Each optical module carries its type, wavelength and serial number on its underside, and must keep them through years of being slid in and out of a metal cage.

- Place: a flat recess in a nickel-plated casting, 36 × 16 mm at its mouth, 0.2 mm deep, with 1 mm corners.
- Nothing may stand above the recess's rim, where the cage slides past.
- It is applied by hand after the final test, so it should tolerate slight misplacement.
- It must hold at a case temperature of 70 °C and must not lift at the corners.
- 50,000 a year, each with its own data.

Printing straight onto the casting would put a finished, tested module through another machine. A self-adhesive polyester label can be printed with each module's data when it is needed, and polyester stands 70 °C.

It is 0.1 mm thick in a 0.2 mm recess, so its face lies 0.1 mm below the rim and the cage cannot scrape it.

The outline is 35 × 15.2 mm. That leaves nearly 0.5 mm at each end and 0.4 mm at each side for placing by hand, without an edge riding up the recess wall. The corners have a 2 mm radius, larger than the recess's 1 mm. They stay clear of its corners and are less likely to lift. A plain outline like this is die-cut from the roll.

The model, in CadQuery:

```python
"""Label."""

import cadquery as cq

LABEL_L = 35
LABEL_W = 15.2
LABEL_T = 0.1
LABEL_R = 2

result = (
    cq.Workplane("XY")
    .rect(LABEL_L, LABEL_W)
    .extrude(LABEL_T)
    .edges("|Z")
    .fillet(LABEL_R)
)
```
